Four per car, 80,000 a year: the bearing between a toy car's axle and its thin wooden side plate. It also has to lock the axle in place, because the axle comes up through an open gate, 2.3 mm wide, below the bearing hole.

Datum is the plate's outer face. The plate is 2 mm thick, and its hole is 4 mm, laser-cut, with the usual scatter. The axle is Ø2, with a knurl at its end that measures 2.04 mm; you slide on over that end and are pinched into the plate with finger and thumb. The wheel's hub, Ø5, turns with its face 3.5 mm out when the axle is centred, and I want 0.4 mm of float there. A screw head, Ø5, sits 5.5 mm above the axle on the same face.

The load is 0.26 N of weight, plus the drive at the rear, at about 1,200 rpm. No oil, since children handle it.

With loads this small, wear is no worry. The hard part is a press fit that a child can make and that doesn't pinch the axle.

I mould it in HDPE, which runs dry on steel and gives way easily. The shank is 4.2 mm for the 4 mm hole; that 0.2 mm exceeds the scatter of cut and moulding, and I estimate 40 N to push it in. Once in, it can't pass the 2.3 mm gate, so the axle is locked.

The press closes the shank inward. A relief of 2.6 mm, 3 mm deep, gives it room, and the axle runs only in the flange, on 1.5 mm of 2.15 mm bore. That bore also passes the 2.04 mm knurl.

The flange is 3.1 mm long, which leaves the 0.4 mm to the hub. At Ø5 it clears the screw head by 0.5 mm. The mould parts at the flange's shoulder, and a stepped pin forms relief and bore.

CAD program (FreeCAD, mm):

```python
"""Axle bush. z = 0 is the side plate's outer face. The shank is pushed into the plate, and the wheel's hub runs against the flange."""

from math import radians, tan

import FreeCAD as App
import Part
from FreeCAD import Vector

PLY = 2  # every plate is 2 mm basswood plywood
LEAD_IN = 0.3
DECK_HALF = 23  # the side plates bear on the deck's edges
SIDE_OUT = DECK_HALF + PLY
BUSH_HOLE = 4
DRAFT = 1.5
END_FLOAT = 0.8
BUSH_BORE, BUSH_FLANGE_D = 2.15, 5  # slides over the wheel's knurl; the flange clears the front side's screw
BUSH_PRESS = 0.2  # more than cut and moulding scatter; the shank gives way, at about 40 N
BUSH_RELIEF_D, BUSH_RELIEF_DEPTH = 2.6, 3  # room for the shank to close into; the axle runs in the flange only
WHEEL_X = 30.5  # inner rim
HUB_OUT = 2
BUSH_FLANGE_LENGTH = WHEEL_X - HUB_OUT - SIDE_OUT - END_FLOAT / 2


def about_z(corners):
    """A (radius, z) section, ready to revolve."""
    points = [Vector(r, 0, z) for r, z in corners]
    return Part.Face(Part.makePolygon(points + points[:1]))


shank_r, flange_r = (BUSH_HOLE + BUSH_PRESS) / 2, BUSH_FLANGE_D / 2
bore_r, relief_r, relief_end = BUSH_BORE / 2, BUSH_RELIEF_D / 2, BUSH_RELIEF_DEPTH - PLY
section = about_z([
    # outside, going up
    (shank_r - LEAD_IN, -PLY), (shank_r, 2 * LEAD_IN - PLY), (shank_r, 0), (flange_r, 0),
    (flange_r - BUSH_FLANGE_LENGTH * tan(radians(DRAFT)), BUSH_FLANGE_LENGTH),
    # bore and relief, going down
    (bore_r + LEAD_IN, BUSH_FLANGE_LENGTH), (bore_r, BUSH_FLANGE_LENGTH - LEAD_IN), (bore_r, relief_end + LEAD_IN),
    (relief_r - BUSH_RELIEF_DEPTH * tan(radians(DRAFT)), relief_end), (relief_r, -PLY),
])
bush = section.revolve(Vector(0, 0, 0), Vector(0, 0, 1), 360)

result = bush
Part.show(result)
```
